In a toy gearbox this gear takes the drive round a right angle from the motor and passes it to a spur wheel. Datum: its own axis, with z 0 at the height of the motor's axis.

- Turns on a fixed 2 mm pin.
- Driven 2.9 to 1 by a 10-tooth pinion: module 0.5, 20 degrees, shift +0.25, tip radius 3.125, lying 5.55 to 10.15 from this axis.
- Drives a 33-tooth wheel, module 0.5, shift -0.25, at 11.25 centres, z -1.2 to 0.5, tip radius 8.6.
- Rests on a 6 mm post at z -5.2. The next gear's hub, 6.4 across, starts at z 1.5.
- A bearing post leaves a radius of 8.9 free below z -1.3.
- About 1,650 rpm, greased; 3 N mm when the car's wheel is held.
- 200,000 a year.

The ratio asks for 29 crown teeth, and 11.25 mm centres with a 33-tooth wheel ask for a 12-tooth pinion. I mould both as one piece in acetal, which runs well on a steel pin and, greased and lightly loaded, against other acetal gears.

The crown teeth stand at radius 7.1 to 8.2. Each is shaped as the gap of the motor's pinion at that radius, so it changes section along its length. The ring ends at 8.3, inside the free radius. The tooth tips are at z -2.2, so the spur wheel passes 1 mm above them.

Inside the ring the disc is only 1.2 mm thick, and the pinion rises from it to z 1, past the whole width of the wheel it drives. Its upper tooth ends are chamfered, as that wheel is dropped in from above.

The motor pushes the gear down, so its flat underside sits on the post. A 3.8 mm boss on top, clear of the teeth, leaves 0.1 mm below the next hub. The bore is 2.08 mm with lead-ins.

CAD program (CadQuery, mm):

```python
"""Crown gear."""

import math
import cadquery as cq

PIN_BORE = 2.08
LEAD_IN = 0.3
MODULE, PRESSURE_ANGLE = 0.5, 20
SHIFT, BACKLASH = 0.25, 0.1  # the pinions are shifted out and the wheels in; the backlash comes off the wheels
MOTOR_TEETH, CROWN_TEETH = 10, 29
CROWN_PINION_TEETH = 12
CROWN_BOSS = 3.8
CROWN_Z = (-5.2, -4, 1, 1.4)  # disc from and to, top of its pinion, top
CROWN_RADII, CROWN_ADDENDUM = (7.1, 8.2), 0.32


def tooth_half_angle(teeth, shift, radius):
    """Half the angle that an involute tooth fills at that radius."""
    pressure, thinned = math.radians(PRESSURE_ANGLE), BACKLASH if shift < 0 else 0
    local = math.acos(min(MODULE * teeth / 2 * math.cos(pressure) / radius, 1))
    at_pitch = (math.pi / 2 + 2 * shift * math.tan(pressure) - thinned / MODULE) / teeth
    return at_pitch + (math.tan(pressure) - pressure) - (math.tan(local) - local)


def tip_radius(teeth, shift):
    return MODULE * (teeth / 2 + shift + 1)


def gear_outline(teeth, shift, z):
    """Involute teeth at height z, the first on the x axis."""
    tip = tip_radius(teeth, shift)
    root = tip - 2.25 * MODULE
    start = MODULE * teeth / 2 * math.cos(math.radians(PRESSURE_ANGLE))
    flank = [start + (tip - start) * f for f in (0, 0.4, 1)]

    def point(k, radius, side):
        angle = 2 * math.pi * k / teeth + side * tooth_half_angle(teeth, shift, radius)
        return radius * math.cos(angle), radius * math.sin(angle)

    outline = cq.Workplane("XY", origin=(0, 0, z)).moveTo(*point(0, root, -1))
    for k in range(teeth):
        rise, fall = ([point(k, r, side) for r in flank] for side in (-1, 1))
        if k > 0:
            outline = outline.lineTo(*point(k, root, -1))
        outline = (
            outline.lineTo(*rise[0])
            .threePointArc(rise[1], rise[2])
            .lineTo(*fall[2])
            .threePointArc(fall[1], fall[0])
            .lineTo(*point(k, root, 1))
        )
    return outline.close()


def spur_pinion(teeth, foot, top):
    """The ends of its teeth are chamfered at the top, where the next wheel drops into mesh."""
    tip = tip_radius(teeth, SHIFT)
    chamfer = (
        cq.Workplane("XZ")
        .polyline([(tip - 2 * LEAD_IN, top), (tip + 2 * LEAD_IN, top - 2 * LEAD_IN), (tip + 2 * LEAD_IN, top)])
        .close()
        .revolve(360, (0, 0, 0), (0, 1, 0))
    )
    return gear_outline(teeth, SHIFT, foot).extrude(top - foot).cut(chamfer)


def running_bore(foot, top):
    """A gear's bore on its pin, with a lead-in at each end."""
    r = PIN_BORE / 2
    return (
        cq.Workplane("XZ")
        .polyline([(0, foot), (r + LEAD_IN, foot), (r, foot + LEAD_IN), (r, top - LEAD_IN), (r + LEAD_IN, top), (0, top)])
        .close()
        .revolve(360, (0, 0, 0), (0, 1, 0))
    )


def crown_tooth(radius):
    """A crown tooth's section at that radius: the gap of the motor pinion where the two roll on each other."""
    rolling = radius * MOTOR_TEETH / CROWN_TEETH
    lean = math.tan(math.acos(MODULE * MOTOR_TEETH / 2 * math.cos(math.radians(PRESSURE_ANGLE)) / rolling))
    half = rolling * (math.pi / MOTOR_TEETH - tooth_half_angle(MOTOR_TEETH, SHIFT, rolling)) - BACKLASH / 2
    tip, root = crown_levels()
    top, foot = half - lean * (tip + rolling), half + lean * (-rolling - root)
    return cq.Wire.makePolygon(
        [cq.Vector(radius, y, z) for y, z in ((-foot, root), (foot, root), (top, tip), (-top, tip))], close=True
    )


def crown_levels():
    """Tip and root of the crown's teeth, below the motor's axis."""
    return CROWN_ADDENDUM - MODULE * MOTOR_TEETH / 2, -tip_radius(MOTOR_TEETH, SHIFT) - MODULE / 4


foot, web, pinion, top = CROWN_Z
inner, outer = CROWN_RADII
tooth = cq.Solid.makeLoft([crown_tooth(inner), crown_tooth(outer)])
teeth = cq.Workplane("XY").polarArray(0, 0, 360, CROWN_TEETH).eachpoint(lambda loc: tooth.moved(loc))

result = (
    cq.Workplane("XY", origin=(0, 0, foot))
    .circle(outer + 0.1)
    .extrude(crown_levels()[1] - foot)
    .cut(cq.Workplane("XY", origin=(0, 0, web)).circle(inner - 0.1).extrude(-web))
    .union(teeth)
    .union(spur_pinion(CROWN_PINION_TEETH, web, pinion))
    .union(cq.Workplane("XY", origin=(0, 0, pinion)).circle(CROWN_BOSS / 2).extrude(top - pinion))
    .cut(running_bore(foot, top))
)
```
